On each side of a pallet-carrying robot, a drive wheel and a castor share a rocking arm. This part lets the arm swing on a pin that sticks out from the frame.

Distances run outward from the frame's lug, along the pin.
- Pin: 25 mm, hardened.
- Bushes: two lined bushes, 25 x 28 mm and 21.5 mm long, with a flange 35 mm across and 1.5 mm thick. One enters from each end.
- Arm: steel plate 12 mm thick, its near face at 7 mm.
- Circlip: keeps the arm on the pin, in a groove that starts at 79.6 mm.
- Cover: at 110 mm.
- Load: 5.5 kN down, with a tilting moment of up to 200 N m, because wheel and castor stand on different sides of the arm.
- Motion: 3° each way, all day, on dry floors.

The arm's position along the pin must stay true after assembly. 600 are needed a year.

The tilting moment decides the length. The hub is 76 mm long, so the bushes' middles stand 56 mm apart. The moment then adds 200/0.056 = 3.6 kN to half of the 5.5 kN. The harder-worked bush sees 6.3 kN on 25 x 20 mm, or 13 MPa, which is low for a lined bush.

There are only 7 mm between lug and arm, so nearly all the length lies outside. The hub starts 1.8 mm from the lug, which leaves room for the bush's flange and 0.3 mm of play. The circlip leaves as much at the other end. About 59 mm stand beyond the arm.

It is turned from thick S355 tube, 40 mm outside, and welded into the arm. Welding pulls a bore out of round, so the 28 mm bore gets its final size afterwards, with the hub held by its long end. Before welding it is turned to 27 mm only, which leaves 0.5 mm of metal all round for that; the model shows the finished bore, with a wall of 6 mm. Chamfers of 1 mm at both mouths lead the bushes in.

The model, in FreeCAD:

```python
"""Rocker hub. z = 0 is its inner end, 1.8 mm from the lug; z runs outward along the pin."""

import FreeCAD as App
import Part
from FreeCAD import Vector

HUB_L = 76
HUB_D = 40


def half_section(*points):
    """The face to revolve about z, from (diameter, z) points."""
    corners = [Vector(d / 2, 0, z) for d, z in points]
    return Part.Face(Part.makePolygon(corners + corners[:1]))


BUSH_25 = 28  # bore for the composite bushes of a 25 mm pin

profile = half_section(
    (BUSH_25 + 2, 0),
    (HUB_D - 2, 0),
    (HUB_D, 1),
    (HUB_D, HUB_L - 1),
    (HUB_D - 2, HUB_L),
    (BUSH_25 + 2, HUB_L),
    (BUSH_25, HUB_L - 1),
    (BUSH_25, 1),
)
hub = profile.revolve(Vector(0, 0, 0), Vector(0, 0, 1), 360)

result = hub
Part.show(result)
```
